A hand lever on a dust extractor's lid lifts an air valve, and this spring returns it. The lever turns on a 6 mm pin, between cheeks 24 mm apart. Ahead of the pin, the lid's flat top lies 19 mm below the pin's axis. The lever's web lies 12 mm above the axis, measured square to it, and rises forward at 14° when the valve is shut. Pressing the front end down turns the lever by 20°. The spring must push it back with at least 200 N·mm when shut and no more than 600 N·mm when fully pressed, so that the hand hardly feels it. Damp, dusty room air flows past. Production takes 2,000 a year.

A torsion spring fits round the pin and needs no anchor holes: one leg pushes up on the web, the other stands on the lid. I use 1.6 mm stainless spring wire, 301, because plating would wear off where the legs rub.

The coil has about 6.3 turns at a mean diameter of 9.2 mm. Its 7.6 mm bore closes to about 7.5 at full press, still free of the pin, and its 14 mm length fits between the cheeks. The legs are 25 mm long and stand 65° apart when fitted.

It is coiled with the legs 45° wider, as preload. Counting the legs' own flex, that gives about 240 N·mm with the valve shut and 350 N·mm at full press. The wire's bending stress then reaches about 1,000 MPa, which hard-drawn spring wire of this size bears.

The part in FreeCAD (millimetres):

```python
"""Lever spring."""

import math

import FreeCAD as App
import Part
from FreeCAD import Vector

SPRING_WIRE, SPRING_R, SPRING_PITCH, SPRING_TURNS, SPRING_LEG, SPRING_LEGS = 1.6, 4.6, 2, 6, 25, (30, 35.3)
SPRING_WRAP = 360 * SPRING_TURNS + 180 - sum(SPRING_LEGS)
Y = Vector(0, 1, 0)


def helix(t):
    """The point at the fraction t of the coil on z."""
    angle = math.radians(SPRING_WRAP * t)
    return Vector(
        SPRING_R * math.cos(angle),
        SPRING_R * math.sin(angle),
        SPRING_PITCH * SPRING_WRAP / 360 * t,
    )


def spline(points, start, end):
    """The cubic spline through evenly spaced points, with unit tangents at its ends."""
    step = points[0].distanceToPoint(points[1])
    last = len(points) - 1
    poles = [points[0], points[0] + start * (step / 3)]
    poles += points[1:-1]
    poles += [points[-1] - end * (step / 3), points[-1]]
    # Each pass brings the curve closer to the points
    for _ in range(60):
        for i in range(2, last + 1):
            before = 1 / 4 if i == 2 else 1 / 6
            after = 1 / 4 if i == last else 1 / 6
            rest = points[i - 1] - poles[i - 1] * before - poles[i + 1] * after
            poles[i] = rest * (1 / (1 - before - after))
    curve = Part.BSplineCurve()
    curve.buildFromPolesMultsKnots(
        poles,
        [4] + [1] * (last - 1) + [4],
        [step * k for k in range(last + 1)],
        False,
        3,
    )
    return curve


wrap = math.radians(SPRING_WRAP)
out = Vector(-math.sin(wrap), math.cos(wrap), 0)

path = Part.Wire(spline([helix(k / 76) for k in range(77)], Y, out).toShape())
profile = Part.Wire(Part.Circle(helix(0), Y, SPRING_WIRE / 2).toShape())
coil = path.makePipeShell([profile], True, True)

first_leg = Part.makeCylinder(SPRING_WIRE / 2, SPRING_LEG, helix(0) - Y * SPRING_LEG, Y)
last_leg = Part.makeCylinder(SPRING_WIRE / 2, SPRING_LEG, helix(1), out)

result = first_leg.fuse(coil).fuse(last_leg)
Part.show(result)
```
